A stack of heating plates, already wrapped in insulating film, needs a jacket that takes its heat to a finned body. The wrapped stack is 15.5 wide and 3.1 thick with 0.5 corner radii. Its heated length is 72, and silicone seals fill another 9 at each end inside the jacket.

The jacket slides into a cavity 18.7 wide and 6.4 deep. Against the front wall the cavity widens to 26.4 over a depth of 2.6. Heat leaves through that front wall. A flat spring behind the jacket needs 0.9 and presses with about 230 N. The plates reach 180 °C; the film must be touched closely on both faces and must not be cut. 40,000 a year.

The jacket has to go over the film loosely and then grip it without a gap. So it is extruded in 3003 aluminium with its bore 0.4 mm too tall, sawn to 90 mm, deburred, and pressed flat once the stack is inside. This alloy is ductile enough to take that set.

The extra height gives no play at the sides. A bore 15.5 mm wide, exactly the width of the wrapped stack, would let the jacket scrape the film as it goes on. So the bore is 0.3 mm wider, 15.8 mm, which leaves side walls of 1.2 mm; the film still is gripped on both faces.

Closed, it measures 18.2 × 5.5 mm, which leaves the spring its 0.9 mm. Its walls are 1.2 mm all round. Flanges 1.4 mm thick widen the front face to 25.8 mm. They guide the jacket in the cavity's wide part and add about 40% to the width that touches the front wall. The bore follows the stack's rounded corners, so no edge digs into the film.

The model, in build123d:

```python
"""Core tube."""

from build123d import *

DIE_R = 0.5
PTC_W = 15
PTC_L = 24
PTC_T = 2.1
PTC_COUNT = 3
ELECTRODE_T = 0.3
WRAP_T = 0.2
SEAL_L = 9
TUBE_W = 18.2
TUBE_WALL = 1.2
BORE_PLAY = 0.3  # the bore is so much wider than the wrapped stack, and doesn't scrape the film
FLANGE_W = 25.8
FLANGE_T = 1.4
STACK_L, STACK_W, STACK_T = PTC_COUNT * PTC_L, PTC_W + 0.1, PTC_T + 2 * ELECTRODE_T
CORE_L, TUBE_T = STACK_L + 2 * SEAL_L, STACK_T + 2 * (WRAP_T + TUBE_WALL)
CUT = Mode.SUBTRACT


def stack_outline(grown=0, wider=0):
    """The section of plates and electrodes, with a layer round it and play at its sides."""
    with BuildSketch() as outline:
        RectangleRounded(STACK_W + 2 * grown + wider, STACK_T + 2 * grown, ELECTRODE_T + grown)
    return outline.face()


def tube_section(bore, taller=0):
    """The tube is extruded taller, and pressed flat once the wrapped stack lies in it."""
    with BuildSketch() as section:
        with Locations((0, (TUBE_T - FLANGE_T) / 2)):
            RectangleRounded(FLANGE_W, FLANGE_T, DIE_R)
        with Locations((0, -taller / 2)):
            RectangleRounded(TUBE_W, TUBE_T + taller, TUBE_WALL)
            add(bore, mode=CUT)
    return section.face()


with BuildPart() as tube:
    extrude(tube_section(stack_outline(WRAP_T, BORE_PLAY)), CORE_L)

result = tube.part
```
